- Carries one finger of a pneumatic gripper; 1,000 a year. Datum: drive axis, inner face x = 0, outward positive.
- Fixed to two 9.48 mm shafts at (y, z) = (−18, −13.5) and (18, 18), ending at x 19.5. Each has an M5 thread in its end and a 6.5 mm long flat facing the nearer Y side.
- The opposite jaw's shafts slide in at (−18, 13.5) and (18, −18), to x 24.3.
- Rod: 7.2 mm end with flats 6 apart, M4 thread, ending at x 5.1. It needs side play until tightened.
- Rubber washer, 15 x 10 x 3, standing 1.9 proud of the inner face.
- Finger on the outer face: M5 at y ±7.5, z ±19, or M4 screws from behind through the same holes; 4 mm pins at y ±18.
- Inductive sensor's flag on the +Z side: M3 at x 13.3, y 0.
- Robot plate at y 27; the jaw bends 0.6 toward it.
- Load: 445 N along Y, or 24 N·m about Z. Dry, 5 to 70 °C.

The finger needs a flat outer face and the shafts need long sockets, so the jaw is a solid block, 53.4 mm square and 25.4 mm thick. It is milled from 6061-T6 bar, with sockets, rod slot and outline in one clamping to keep them in line.

The sockets are 9.5 mm in diameter and 19.5 mm deep. A countersunk M5 screw, flush with the finger's face, draws each shaft to the floor, and an M4 set screw at x 16 bears on its flat. The other jaw's shafts get 10.5 mm holes right through.

The rod end sits in a slot 10 x 6.4 mm, which stops it turning but lets it move sideways before its screw is tightened. A 14.6 mm recess, 1.1 mm deep, grips the washer.

The face toward the robot plate is cut back by 0.6 mm to y 26.1. That leaves 0.9 mm, of which the load uses 0.6 mm.

The model, in CadQuery:

```python
"""Jaw. Origin on the drive axis, in the inner face."""

from math import radians, tan
import cadquery as cq

PITCH = {3: 0.5, 4: 0.7, 5: 0.8}  # ISO coarse threads
DRILL_POINT = 140
LEAD = 0.3  # lead-in at bores and spigots
EDGE = 0.25  # break round the end faces
SCREW = 5
SCREW_CLEAR = 5.5
JAW_GAP = 1.9
JAW_T = 25.4
JAW_SIDE = 53.4
JAW_RELIEF = 0.6  # off the +Y face: 0.9 to the robot plate, of which the full load takes 0.6
JAW_CORNER = 3.5
GUIDE_Y = 18
FRONT_Z = 13.5  # shafts on the side away from the robot plate
REAR_Z = 18  # shafts on the side toward the robot plate
OWN_SHAFTS = [(-GUIDE_Y, -FRONT_Z), (GUIDE_Y, REAR_Z)]  # (y, z) of this jaw's pair
OTHER_SHAFTS = [(y, -z) for y, z in OWN_SHAFTS]
SHAFT_SOCKET = 9.5  # H7 in the jaw, close enough that the set screws keep the shafts' pitch
SHAFT_CLEAR = 10.5
CUSHION_D = 15
CUSHION_T = 3
CUSHION_SEAT = CUSHION_D - 0.4  # grips the cushion
JAW_RECESS = CUSHION_T - JAW_GAP
ROD_SLOT_L, ROD_SLOT_W, ROD_SLOT_DEPTH = 10, 6.4, 5.1  # lets the rod find its line before it is screwed fast
SOCKET_DEPTH = 19.5
SINK_D = 11.3
SET_SCREW = 4
SET_SCREW_X = 16
ROD_SCREW_CLEAR = 4.5
ROD_SCREW_SEAT = 13.1
ROD_SCREW_BORE = 8
FINGER_Y, FINGER_Z = 7.5, 19  # four M5 for a finger
FINGER_BORE, FINGER_BORE_DEPTH = 8, 13  # for M4 screws through the jaw
FINGER_DOWEL, FINGER_DOWEL_Y, FINGER_DOWEL_DEPTH = 4, 18, 8  # H7 for ISO 2338 pins
FLAG, FLAG_X, FLAG_THREAD = 3, 13.3, 6  # takes an inductive sensor's flag
MARK_Y, MARK_DEPTH = 3.6, 0.25  # V groove that tells the jaw's sides apart


def point_length(d):
    return d / 2 / tan(radians(DRILL_POINT / 2))


def tap_drill(size):
    return size - PITCH[size]


def drilled_depth(size, thread):
    """A blind thread's pilot runs three pitches past it."""
    return thread + 3 * PITCH[size]


def drilled_hole(places, d, depth):
    drill = (
        cq.Workplane("XZ")
        .polyline([(0, 0), (d / 2, 0), (d / 2, -depth), (0, -depth - point_length(d))])
        .close()
        .revolve()
        .val()
    )
    return places.cutEach(lambda loc: drill.moved(loc), True)


def bored_hole(places, d, depth=None, lead=LEAD):
    return places.cskHole(d, d + 2 * lead, 90, depth)


def on_end(part, x, way, spots=((0, 0),)):
    """Places (y, z) on a face square to X that looks along way."""
    plane = cq.Plane(origin=(x, 0, 0), xDir=(0, 1, 0), normal=(way, 0, 0))
    return part.copyWorkplane(cq.Workplane(plane)).pushPoints([(y, way * z) for y, z in spots])


def on_side(part, y, way, spots=((0, 0),)):
    """Places (x, z) on a face square to Y."""
    plane = cq.Plane(origin=(0, y, 0), xDir=(1, 0, 0), normal=(0, way, 0))
    return part.copyWorkplane(cq.Workplane(plane)).pushPoints([(x, -way * z) for x, z in spots])


def on_top(part, z, spots=((0, 0),)):
    """Places (x, y) on the upper face square to Z."""
    return part.copyWorkplane(cq.Workplane("XY", origin=(0, 0, z))).pushPoints(list(spots))


def four(a, b):
    return [(a, b), (-a, b), (-a, -b), (a, -b)]


def rims(part, d):
    """Circular edges of diameter d."""
    return part.edges("%CIRCLE").filter(lambda e: abs(e.radius() - d / 2) < 1e-4)


half = JAW_SIDE / 2

# A square with chamfered corners
jaw = (
    cq.Workplane("YZ")
    .rect(JAW_SIDE, JAW_SIDE)
    .extrude(JAW_T)
    .edges("|X")
    .chamfer(JAW_CORNER)
    .faces("<X or >X")
    .edges()
    .chamfer(EDGE)
)

# Sockets for its own shafts, clearance for the other jaw's
jaw = bored_hole(on_end(jaw, 0, -1, OWN_SHAFTS), SHAFT_SOCKET, SOCKET_DEPTH)
jaw = on_end(jaw, JAW_T, 1, OWN_SHAFTS).cskHole(SCREW_CLEAR, SINK_D, 90)
jaw = on_end(jaw, JAW_T, 1, OTHER_SHAFTS).hole(SHAFT_CLEAR)
jaw = rims(jaw, SHAFT_CLEAR).chamfer(LEAD)

# A set screw beside each socket
for y, z in OWN_SHAFTS:
    way = 1 if y > 0 else -1
    jaw = on_side(jaw, way * half, way, [(SET_SCREW_X, z)]).hole(SET_SCREW, half - GUIDE_Y)

# Cushion recess, rod slot and rod screw
jaw = on_end(jaw, 0, -1).circle(CUSHION_SEAT / 2).cutBlind(-JAW_RECESS)
jaw = rims(jaw.faces("<X"), CUSHION_SEAT).chamfer(LEAD)
jaw = on_end(jaw, 0, -1).slot2D(ROD_SLOT_L, ROD_SLOT_W).cutBlind(-ROD_SLOT_DEPTH)
reach = ROD_SLOT_L / 2 + EDGE
jaw = jaw.edges(
    cq.selectors.BoxSelector(
        (JAW_RECESS - EDGE, -reach, -reach), (JAW_RECESS + EDGE, reach, reach), boundingbox=True
    )
).chamfer(LEAD)
jaw = on_end(jaw, JAW_T, 1).hole(ROD_SCREW_CLEAR)
jaw = bored_hole(on_end(jaw, JAW_T, 1), ROD_SCREW_BORE, JAW_T - ROD_SCREW_SEAT)

# Finger mounting
jaw = bored_hole(on_end(jaw, JAW_T, 1, four(FINGER_Y, FINGER_Z)), SCREW)
jaw = bored_hole(on_end(jaw, 0, -1, four(FINGER_Y, FINGER_Z)), FINGER_BORE, FINGER_BORE_DEPTH)
dowels = [(-FINGER_DOWEL_Y, 0), (FINGER_DOWEL_Y, 0)]
jaw = drilled_hole(on_end(jaw, JAW_T, 1, dowels), FINGER_DOWEL - 0.2, FINGER_DOWEL_DEPTH + 1)
jaw = bored_hole(on_end(jaw, JAW_T, 1, dowels), FINGER_DOWEL, FINGER_DOWEL_DEPTH)

# Flag thread and side mark
jaw = drilled_hole(on_top(jaw, half, [(FLAG_X, 0)]), tap_drill(FLAG), drilled_depth(FLAG, FLAG_THREAD))
jaw = on_top(jaw, half, [(FLAG_X, 0)]).hole(FLAG, FLAG_THREAD)
jaw = jaw.cut(cq.Workplane("YZ").center(MARK_Y, half).polygon(4, 2 * MARK_DEPTH).extrude(JAW_T))

# Relief toward the robot plate
jaw = jaw.cut(cq.Workplane(origin=(JAW_T / 2, half, 0)).box(JAW_T, 2 * JAW_RELIEF, JAW_SIDE))

result = jaw
```
